40,000 a year: the fixed part of a small brushless motor with an outer rotor, which drives a propeller. Measure heights from the mounting pad, z = 0.

- Pad: 40 mm across. Four M3 screws come up through it and end at z = 3.5. Two opposite ones are at radius 9.5, the other two at radius 8, all at 90°.
- Bearings: two, 4 x 9 x 4 mm, at z = 2.2 to 6.2 and 13 to 17. Only their outer rings may touch this part.
- Stator: bore 11 mm, from z = 7 to 19. Its three leads leave at z = 2.4, midway between two screws, in a bundle 6 mm wide.
- Rotor: its rim, 26 to 28 mm across, hangs down to z = 4.6. Its hub turns above z = 17.5.

The propeller pulls the shaft up with 8 N, which reaches this part through the lower bearing. Peak torque is 0.14 N m at up to 7,800 rpm. Cooling air must get in from below.

Bearings and stator must share one axis, or the rotor's air gap varies. I therefore turn the part from 6061 bar, with the stator seat and both bearing seats in one chucking, then mill and anodise it.

A flange 27.5 mm across and 4 mm thick leaves 0.6 mm under the rotor's rim and gives the screws 3.5 mm of thread. From it rises a tube of 10.96 mm, which leaves a thin glue gap in the stator's bore. A shoulder of 12.6 mm sets the stator at z = 7.

The bearing seats are 8.99 mm, a light press on the outer rings. Between them the bore narrows to 7.8 mm. That step takes the 8 N from the lower bearing and stays clear of the inner rings.

Four notches, 8 mm wide, cut in from the flange's edge to radius 7.2. They admit air, and the leads leave through one. About 2.4 mm of metal is left between each notch and the nearest thread.

The part in build123d (millimetres):

```python
"""Motor base."""

from math import cos, radians, sin
from build123d import *

MOTOR_HOLES = [(s * d / 2 * cos(radians(a)), s * d / 2 * sin(radians(a))) for d, a in ((19, 45), (16, 135)) for s in (1, -1)]
BASE_D, BASE_T, BASE_NOTCH_W, BASE_NOTCH_R = 27.5, 4, 8, 11.2
BEARING_W = 4
BEARING_Z, SEAT_D = (2.2, 13), 8.99  # the seats grip the outer rings
TUBE_D, TUBE_BORE, TUBE_TOP, SHOULDER_D = 10.96, 7.8, BEARING_Z[1] + BEARING_W, 12.6
STATOR_Z = 7
LEAD_IN = 0.3

seat, c = SEAT_D / 2, LEAD_IN
with BuildPart() as base:
    with BuildSketch(Plane.XZ):
        Polygon((seat + c, 0), (BASE_D / 2 - c, 0), (BASE_D / 2, c), (BASE_D / 2, BASE_T - c), (BASE_D / 2 - c, BASE_T), (SHOULDER_D / 2, BASE_T), (SHOULDER_D / 2, STATOR_Z),
                (TUBE_D / 2, STATOR_Z), (TUBE_D / 2, TUBE_TOP - c), (TUBE_D / 2 - c, TUBE_TOP), (seat + c, TUBE_TOP), (seat, TUBE_TOP - c), (seat, BEARING_Z[1]),
                (TUBE_BORE / 2, BEARING_Z[1]), (TUBE_BORE / 2, BEARING_Z[0] + BEARING_W), (seat, BEARING_Z[0] + BEARING_W), (seat, c), align=None)
    revolve()
    # notches for cooling air; the leads leave through one
    with BuildSketch():
        with PolarLocations(BASE_NOTCH_R + BASE_NOTCH_W / 2, 4):
            SlotCenterToCenter(BASE_NOTCH_W, BASE_NOTCH_W)
        with Locations(*MOTOR_HOLES):
            Circle(1.5)  # M3
    extrude(amount=BASE_T, mode=Mode.SUBTRACT)

result = base.part
```
